- Shuts a hand-tool opening in the rounded head of a painting robot's wrist, just behind the spray gun. Through it a fitter reaches a small gear's set screw.
- Datum: the middle of the screw pattern, on a flat seat.
- Opening: 26 mm in diameter, its centre 6 mm from the datum lengthwise.
- Threads: four M3, at ±23 mm lengthwise and ±15 mm across.
- Screws: button heads, 5.7 mm wide and 1.65 high.
- Keep it low and smooth, because gun hoses rub past and paint is wiped off.
- Liquid gasket on the seat; grease inside, solvent outside.
- Yearly need: 300.

Being low matters most here, because hoses pass over it. Button heads need a recess of only 2 mm, so a plate of 4 mm still keeps 2 mm under each head. The heads end 0.35 mm below the surface.

I mill it from 6061-T6 plate, with the outline, a rounded upper edge and four counterbored holes.

- It measures 60 × 42 mm. That is 7 mm beyond the screws lengthwise and 6 across, so each 6 mm counterbore has at least 3 mm of metal outside it.
- Across the opening, 8 mm of land remains on each side for the gasket; elsewhere there is more.
- Corners are rounded to 5 mm in outline, so that no hose or cloth catches on a point. The upper edge stands 4 mm above the seat, where a square one would still catch a cloth and chafe a hose. It is therefore rounded to 1 mm all the way round; at least 2 mm of flat then remains outside each counterbore.
- The pattern is symmetrical although the opening isn't, so the plate fits either way round.

The part in FreeCAD (millimetres):

```python
"""Hatch."""

import FreeCAD as App
import Part
from FreeCAD import Vector

CLEARANCE = 3.4  # M3
SINK_D = 6


def corners_of(a, b):
    """The corners of a rectangle that reaches a and b to each side."""
    return [(i * a, j * b) for i, j in ((-1, -1), (1, -1), (1, 1), (-1, 1))]


HATCH = (30, 21)
HATCH_T = 4
HATCH_R = 5
HATCH_EDGE = 1  # radius of the upper edge, which hoses and cloths rub over

hatch = Part.makeBox(2 * HATCH[0], 2 * HATCH[1], HATCH_T, Vector(-HATCH[0], -HATCH[1], 0))
hatch = hatch.makeFillet(HATCH_R, [e for e in hatch.Edges if abs(e.CenterOfMass.z - HATCH_T / 2) < 0.01])
hatch = hatch.makeFillet(HATCH_EDGE, [e for e in hatch.Edges if e.CenterOfMass.z > HATCH_T - 0.01])

holes = []
for x, y in corners_of(HATCH[0] - 7, HATCH[1] - 6):
    holes.append(Part.makeCylinder(CLEARANCE / 2, HATCH_T + 2, Vector(x, y, -1)))
    holes.append(Part.makeCylinder(SINK_D / 2, 3, Vector(x, y, HATCH_T - 2)))

result = hatch.cut(holes).removeSplitter()
Part.show(result)
```
